Each digit of a child's prosthetic hand has an outer hinge, and this pin is its axle. It must go in by hand, stay in, and come out again for repair.

Distances are from the fork's face on the head side; offsets are from the hinge axis.
- Fork: 11 mm wide. Head pocket 5.9 × 3.8 mm, 1.3 mm deep. Hole 5.3 mm across, with flats 3.8 mm apart.
- Link: from 2.8 to 8.2 mm, round 5.4 mm hole, turns 90° on the pin.
- Far cheek, 8.5 to 9.7 mm: on the fingertip side the hole is closed beyond 2.25 mm, and in its upper part (more than 0.7 mm up) beyond 0.9 mm. Behind this a pocket, 3.8 mm high and reaching 3 mm from the axis, runs out to the face.
- The fork is pulled toward the palm with up to 22 N. A knock can load the hinge the other way.
- Nothing may stand out of the fork.
- Dry, indoor use; 100 a year.

If the whole end were split evenly, the springy halves would also carry the load. I split the pin off centre instead. A leg 3.25 mm wide and 3.4 mm thick runs through both cheeks and takes the line's pull. A prong 0.7 mm thick and 5.3 mm long does nothing but latch.

The prong's barb reaches 2.85 mm from the axis and catches the far cheek's edge by 0.6 mm. It tapers in height to pass under the closed upper part of the hole. I estimate that it holds 9 N, to be tested; pressing it back frees the pin.

A knock backward loads the prong's side. The slit therefore starts 3.35 mm from the head's seat, 1.85 mm inside the link, so solid shank bears there.

The shank is 5 mm across with two flats. The pin is printed solid in PLA on one of them, and leg and prong bend along the layers. The head is 1.0 mm thick and sinks into its pocket, 0.3 mm below the fork's face. The barb leaves the pin 0.25 mm of end play, so a 1.2 mm head could slide back and stand 0.15 mm out of the fork. This one stays at least 0.05 mm below the face.

CAD program (build123d, mm):

```python
"""Short pin.

The origin is on the hinge axis at the head's seat, 1.3 mm inside the fork's face on the head side.
The shank runs along +Y; +X points to the fingertip and +Z up.
"""

from build123d import *

GAP = 0.3                       # at each side of what slides or turns
LEAD_IN = 0.3
FINGER_W = 11
PIN_D, PIN_T = 5, 3.4           # diameter, and thickness over the flats that it is printed on
LEG_X, PRONG_X, PRONG_TOP = 0.75, (1.4, 2.1), 0.5
PRONG_L, PRONG_BLEND, PRONG_TAPER = 5.3, 0.5, 3             # from the slit's root; the barb passes at no more than about 1.5% of strain
BARB_OUT = 0.35                 # beyond the shank: the barb catches by 0.6, past the play and the beads' round corners, and holds 9 N
SHORT_HEAD = (5.6, 1.0)         # width and thickness: it stays in its pocket when the pin slides back by BARB_ROOM
SINK = 1.3                      # depth of the pockets for heads and barbs
END_PLAY = 0.1
BARB_ROOM = 0.25                # between a barb and its catch, with the head seated


def pin_head(head, thick):
    with BuildPart() as oblong:
        with BuildSketch(Plane.XZ):
            RectangleRounded(head[0], thick, head[1] / 3)
        extrude(amount=head[1])
        fillet(oblong.faces().sort_by(Axis.Y)[0].edges(), head[1] / 4)
    return oblong.part


width = FINGER_W
head = SHORT_HEAD

grip, length, r = width - 2 * SINK + BARB_ROOM, width - SINK, PIN_D / 2
root, (inner, outer), crest = grip - PRONG_L, PRONG_X, r + BARB_OUT
with BuildPart() as pin:
    with BuildSketch(Plane.XZ):
        Circle(r)
        Rectangle(2 * PIN_D, PIN_T, mode=Mode.INTERSECT)
    extrude(amount=-length)
    chamfer(pin.faces().sort_by(Axis.Y)[-1].edges(), LEAD_IN)
    with BuildSketch(Plane.XZ.offset(-grip)):           # barb
        with Locations((BARB_OUT, 0)):
            Circle(r)
        with Locations((inner, 0)):
            Rectangle(PIN_D, PIN_T, align=(Align.MIN, Align.CENTER), mode=Mode.INTERSECT)
    extrude(amount=grip - length)
    with BuildSketch() as cuts:     # flank with its blend, slit, lead-in and the relief behind it
        with Locations((outer, root)):
            Rectangle(PIN_D, PRONG_L, align=Align.MIN)
        fillet(cuts.vertices().group_by(Axis.Y)[0].sort_by(Axis.X)[0], PRONG_BLEND)
        with Locations(((LEG_X + inner) / 2, root + length)):
            SlotOverall(2 * length, inner - LEG_X, rotation=90)
        Polygon((crest + GAP, grip), (crest + GAP, length), (outer, length), align=None)
        Polygon((inner, grip), (inner + END_PLAY, length), (inner, length), align=None)
    extrude(amount=PIN_D, both=True, mode=Mode.SUBTRACT)
    with BuildSketch(Plane.YZ.offset(LEG_X + GAP)):     # the prong tapers, to bend evenly and pass under the closed upper part of the fork's hole
        Polygon((root, r), (root + PRONG_TAPER, PRONG_TOP), (length, PRONG_TOP), (length, r), align=None)
    extrude(amount=PIN_D, mode=Mode.SUBTRACT)
    add(pin_head(head, PIN_T))

result = pin.part
```
